A model buggy's wheel hub is held upright by a lower arm and, above it, this link.

- Its two hinge pins are parallel, 3 mm in diameter and 50.7 mm apart.
- At each end it sits in a fork with a 4.4 mm gap. The hub's fork leaves a radius of 3.4 mm round the pin.
- It swings from 18° below level to 19° above.
- Between the pins it passes between two shock absorbers that leave 5 mm.
- With the whole 1.8 kg vehicle on one skidding wheel, it is pushed along its length with about 27 N.
- Use is indoors, without lubrication.
- Twenty are needed a year.

Compression decides the section. A round PA12 rod of 3.6 mm, pinned at both ends, buckles at π² × 1700 × 8.24 / 50.7² = 54 N, twice the load. Plain stress is under 3 MPa. A 3 mm rod would buckle at 26 N and fail. The 3.6 mm rod also leaves 0.7 mm on each side between the shocks.

The eyes are 6.4 mm across, which clears the hub's fork by 0.2 mm, and 4 mm wide, with 0.2 mm of play on each side. Their 3.2 mm bores run directly on the pins, since PA12 slides dry at this slow swing. Lead-ins help the pins through.

The link is sintered in one piece. It needs no bearing fit, so nothing is machined afterwards. A threaded rod with two ball ends would also work, but it adds parts and a length to set that this hinge does not need.

CAD program (build123d, mm):

```python
"""Upper link."""

from math import hypot
from build123d import *

RUN = 0.2
LEAD = 0.3
ARM = (49, -13)
ARM_L = hypot(*ARM)
HINGE_PIN = 3
EYE_D = 6.4
LINK_HALF = 2
CUT = Mode.SUBTRACT
UP = (Align.CENTER, Align.CENTER, Align.MIN)


def ends(x, y, z):
    """The two ends of a line along the axis whose coordinate is given as (from, to)."""
    return [Vector(*(c[k] if isinstance(c, tuple) else c for c in (x, y, z))) for k in (0, 1)]


def boss(d, x, y, z, mode=Mode.ADD):
    a, b = ends(x, y, z)
    with Locations(Plane(a, z_dir=b - a)):
        Cylinder(d / 2, (b - a).length, align=UP, mode=mode)


def hole(d, x, y, z):
    boss(d, x, y, z, CUT)


def seat(d, x, y, z):
    """A hole with a lead-in at its first end."""
    a, b = ends(x, y, z)
    hole(d, x, y, z)
    with Locations(Plane(a, z_dir=b - a)):
        Cone(d / 2 + LEAD, d / 2 - LEAD, 2 * LEAD, align=UP, mode=CUT)


with BuildPart() as link:
    boss(3.6, 0, (0, ARM_L), 0)
    for y in (0, ARM_L):
        boss(EYE_D, (-LINK_HALF, LINK_HALF), y, 0)
        seat(HINGE_PIN + RUN, (LINK_HALF, -LINK_HALF), y, 0)

result = link.part
```
